We need 800 covers a year for the arm of a laboratory fraction collector, to keep fingers and splashes off its belt and rail. The arm's chassis is a bar 50 mm wide and 10 thick, its top edges chamfered 1.1, that ends at x 288.8, measured from the left edge of the machine's base; the beam it comes out of ends at x 69. Taking z from the chassis' top face and y from its rear edge, forward positive, M3 threads enter the rear edge at x 90, 103, 190 and 270, z -5.5. Below the chassis a carriage slides along x, between y 3 and 49.5, and must stay reachable from underneath. At the end of its travel its upper part reaches x 288, and its foot, which lies below z -35.5, reaches x 291.5; the head's clamp runs forward from the foot, no higher than it as far as y 54, and beyond that rises to z -30.5. Flat cables lie on the rear edge from the beam to x 78, between z -3.5 and -19. Users lean on the tip with 100 N, and wipe the arm with solvent.

A channel open downward covers the drive and leaves the carriage free. I cut it from 1.5 mm 5052 aluminium, bend it and powder coat it. It is 220 mm long, 54 wide and 34 high, with a tab 2 mm deeper at the tip.

The top lies flat on the chassis, so a hand's 100 N passes straight into the bar and the sheet carries no bending. The rear wall lies against the chassis' rear edge and takes all four screws, which leaves the front and top plain. The front wall stands 1 mm off the chassis and 1.5 mm off the carriage.

The tip is a third flap, folded down between the side walls with 0.3 mm at each side. Reliefs at the corners let the three bends be made without tearing. The cover starts 1.5 mm from the beam, so it never rubs there.

A notch 8 x 16 mm at the root of the rear wall lets the flat cables in.

The part in build123d (millimetres):

```python
"""Arm cover. x is the brief's. z starts at the cover's top face, 1.5 above the chassis' top face.
y runs to the rear, and the chassis' rear edge lies at y 134.5.
ARM_Z and ARM_SCREW_Z are heights over the bench, where the cover's top face is at 305."""

import math
from build123d import *

CLEAR = {2: 2.4, 3: 3.4, 4: 4.5, 5: 5.5, 6: 6.6}
LEFT = (-1, 0, 0)
FRONT = (0, -1, 0)
BACK = (0, 1, 0)
UNDER = (Align.CENTER, Align.CENTER, Align.MAX)
ARM_X, ARM_Y, ARM_Z = (70.5, 290.5), (82, 136), (271, 305)
SHEET_T = 1.5  # also the inside radius of its bends
ARM_SCREW_X, ARM_SCREW_Z = (90, 103, 190, 270), 298


def aim(point, way, across=None):
    """A place whose z points along way."""
    return Location(Plane(point, x_dir=across, z_dir=way))


def block(xs, ys, zs, mode=Mode.ADD):
    with Locations((sum(xs) / 2, sum(ys) / 2, sum(zs) / 2)):
        Box(abs(xs[1] - xs[0]), abs(ys[1] - ys[0]), abs(zs[1] - zs[0]), mode=mode)


def bore(points, way, d, depth):
    """Holes in a face that looks along way."""
    with Locations(*[aim(p, way) for p in points]):
        Cylinder(d / 2, depth, align=UNDER, mode=Mode.SUBTRACT)


def outline(*points, mode=Mode.ADD):
    """A polygon, turned so that it faces the sketch's way."""
    turn = sum(a[0] * b[1] - b[0] * a[1] for a, b in zip(points, points[1:] + points[:1]))
    Polygon(*(points if turn > 0 else points[::-1]), align=None, mode=mode)


def corners(sketch, *points):
    return [min(sketch.vertices(), key=lambda v: math.dist((v.X, v.Y), p)) for p in points]


def bent_angle(a, b, t, r):
    """Section of a bent sheet: legs a along x and b along y, the outer corner at the origin."""
    with BuildSketch() as section:
        outline((0, 0), (a, 0), (a, t), (t, t), (t, b), (0, b))
        fillet(corners(section, (t, t)), r)
        fillet(corners(section, (0, 0)), r + t)
    return section.sketch


(x0, x1), (y0, y1), high, t = ARM_X, ARM_Y, ARM_Z[1] - ARM_Z[0], SHEET_T
with BuildPart() as cover:
    with BuildSketch(Plane.YZ.offset(x0)) as section:
        outline((y0, -high), (y0 + t, -high), (y0 + t, -t), (y1 - t, -t), (y1 - t, -high), (y1, -high), (y1, 0), (y0, 0))
        fillet(corners(section, (y0 + t, -t), (y1 - t, -t)), t)
        fillet(corners(section, (y0, 0), (y1, 0)), 2 * t)
    extrude(amount=x1 - x0 - 2 * t - 1)
    for ys in ((y0, y0 + t), (y1 - t, y1)):  # the sides run on past the corner reliefs
        block((x0, x1), ys, (-high, -2 * t - 0.5))
    with BuildSketch(Plane((x1, y0 + 2 * t + 1, 0), x_dir=LEFT, z_dir=FRONT)):  # folded tip
        add(bent_angle(10, 10, t, t))
    extrude(amount=4 * t + 2 - (y1 - y0))
    block((x1 - t, x1), (y0 + t + 0.3, y1 - t - 0.3), (-high, -2 * t - 0.5))
    block((x1 - t, x1), (y1 - 17, y1 - t - 0.3), (-high - 2, -high))
    block((x0, x0 + 8), (y1 - t, y1), (-21, -5), Mode.SUBTRACT)  # the flat cable enters here
    bore([(x, y1, ARM_SCREW_Z - ARM_Z[1]) for x in ARM_SCREW_X], BACK, CLEAR[3], t)

result = cover.part
```
